We need the toothed ring that locks a lathe turret's shaft. A sliding lock ring presses into it from behind, thousands of times a month, in grease.

Datum: the rear face of the shaft's 180 mm flange.
- Centring: a 104 mm hub, 14 mm long.
- Flange holes: twelve M8 threads on a 124 mm circle, the first at 15°; two 8 mm dowels on the same circle at 90° and 270°.
- Lock ring: 48 straight radial teeth, flanks 30° from the axis, tips 2 mm and roots 2.5 mm from the pitch plane. That plane lies 16.5 mm behind the datum. One of your teeth is centred at 0°.
- The lock ring's teeth start at diameter 154. Another ring uses them from 181 outwards. Inside 154, its face comes within 20 mm of the datum.

Load: 29 kN of clamping with 1,840 N·m of torque and 830 N·m of tilt. 200 a year.

Repeated seating under load calls for hard, exact flanks, so the ring is turned from 16MnCr5, toothed, carburised on the teeth and ground.

The teeth fill 154 to 180, which leaves 0.5 a side to the outer ring. They stand 4.5 high on a 14 thick body. That puts the pitch plane at 16.5 and leaves 0.5 between tips and roots. Inside the teeth the face drops by 1, so that cutter and wheel can run out.

The screw heads are sunk to a seat 5.5 above the flange. They end at 13.5, below the tooth roots at 14. With 15 kN in each screw, friction would carry only (12 × 15 + 29) × 0.12 × 0.062 = 1.55 kN·m, short of the 1.84 needed. So the screws must be of class 12.9 and tightened to 25 kN, with about 34 N·m: (12 × 25 + 29) × 0.12 × 0.062 = 2.45 kN·m. The clamp force helps, because it presses the ring onto its flange. The tilt pulls at most 2 × 830/(12 × 0.062) = 2.2 kN on a screw. The two dowels fix the angle.

The model, in build123d:

```python
"""Rotating ring."""

import math
from build123d import *

FIT = 0.03
ROOT_R, TOOL_R = 0.6, 0.5  # inside corners that are quenched or carry load: shoulders; keyways, reliefs and counterbores
CLEAR = {3: 3.4, 4: 4.5, 5: 5.5, 6: 6.6, 8: 9, 10: 11}
SINK, SUNK = {5: 9.5, 6: 11, 8: 14, 10: 17}, {5: 5.5, 6: 6.5, 8: 8.5, 10: 10.5}  # counterbores: diameter, depth
UP = (0, 0, 1)
DOWN = (0, 0, -1)
FACE_TEETH, FLANK, TOOTH_TIP, TOOTH_ROOT = 48, 30, 2, 2.5  # tip and root from the pitch plane
TEETH_ID = 154
TEETH_MID = 180
MESH_Y = 138.5
RUN_OUT = 1
ROTATING_PCD = 124
ROTATING_Y = 122
HUB_D = 104


def spot(at, out):
    """A place on a face, its z pointing out of the metal."""
    return Plane(at, z_dir=out).location


def circle(pcd, count, start=0, z=0, out=DOWN):
    """Places on a bolt circle of a round piece; DOWN is its front."""
    return [Rot(0, 0, start + 360 * k / count) * spot((pcd / 2, 0, z), out) for k in range(count)]


ROTATING_BOLTS, ROTATING_DOWELS = (ROTATING_PCD, 12, 15), (ROTATING_PCD, 2, 90)


def turned(*rows, mode=Mode.ADD):
    """Revolves a closed half section of (diameter, z) about z; a third number chamfers that corner, or rounds it if negative."""
    at, edges, points = [Vector(row[0] / 2, row[1]) for row in rows], [sum(row[2:]) for row in rows], []
    for k, edge in enumerate(edges):
        points += [at[k] + (at[n % len(at)] - at[k]).normalized() * edge for n in (k - 1, k + 1)] if edge > 0 else [at[k]]
    with BuildSketch(Plane.XZ) as half:
        Polygon(*points, align=None)
        for corner, edge in zip(at, edges):
            if edge < 0:
                fillet(half.vertices().sort_by_distance(corner)[0], -edge)
    return revolve(half.sketch, Axis.Z, mode=mode)


def drill(places, *steps, point=True):
    """Stepped holes of (diameter, depth); the last step ends in the drill's point."""
    rows, top = [(0, 0)], 0
    for d, depth in steps:
        rows, top = rows + [(d, -top), (d, -depth)], depth
    tool = turned(*rows, (0, -top - 0.3 * steps[-1][0] * point), mode=Mode.PRIVATE)
    add([place * tool for place in places], mode=Mode.SUBTRACT)


def bore(places, *steps):
    drill(places, *steps, point=False)


def counterbore(places, d, sink, depth, radius=0):
    tool = turned((0, 0), (SINK[d], 0), (SINK[d], -sink, -radius), (CLEAR[d], -sink), (CLEAR[d], -depth), (0, -depth), mode=Mode.PRIVATE)
    add([place * tool for place in places], mode=Mode.SUBTRACT)


def half_face_tooth(r, height):
    """Half a coupling tooth's thickness at a height over the pitch plane; each flank holds a radius of that plane."""
    return r * math.tan(math.pi / 2 / FACE_TEETH) - height * math.tan(math.radians(FLANK))


def face_teeth(inner, outer, z, way, start=0):
    """Straight coupling teeth standing on z."""
    with BuildPart(mode=Mode.PRIVATE) as tooth:
        for r in (inner / 2 - 1, outer / 2 + 1):
            foot, crest, top = half_face_tooth(r, -TOOTH_ROOT), half_face_tooth(r, TOOTH_TIP), z + way * (TOOTH_ROOT + TOOTH_TIP)
            with BuildSketch(Plane.YZ.offset(r)):
                Polygon((-foot, z), (foot, z), (crest, top), (-crest, top), align=None)
        loft(ruled=True)
        turned((inner, z - 9), (outer, z - 9), (outer, z + 9), (inner, z + 9), mode=Mode.INTERSECT)
    add([Rot(0, 0, start + 360 * k / FACE_TEETH) * tooth.part for k in range(FACE_TEETH)])


t = MESH_Y - TOOTH_ROOT - ROTATING_Y
with BuildPart() as ring:
    turned((HUB_D, 0, 1), (TEETH_MID, 0, 0.5), (TEETH_MID, t), (TEETH_ID, t), (TEETH_ID, t - RUN_OUT, -ROOT_R), (HUB_D, t - RUN_OUT))
    face_teeth(TEETH_ID, TEETH_MID, t, 1)
    counterbore(circle(*ROTATING_BOLTS, t, UP), 8, SUNK[8], t, TOOL_R)
    bore(circle(*ROTATING_DOWELS), (8 + FIT, t))

result = ring.part
```
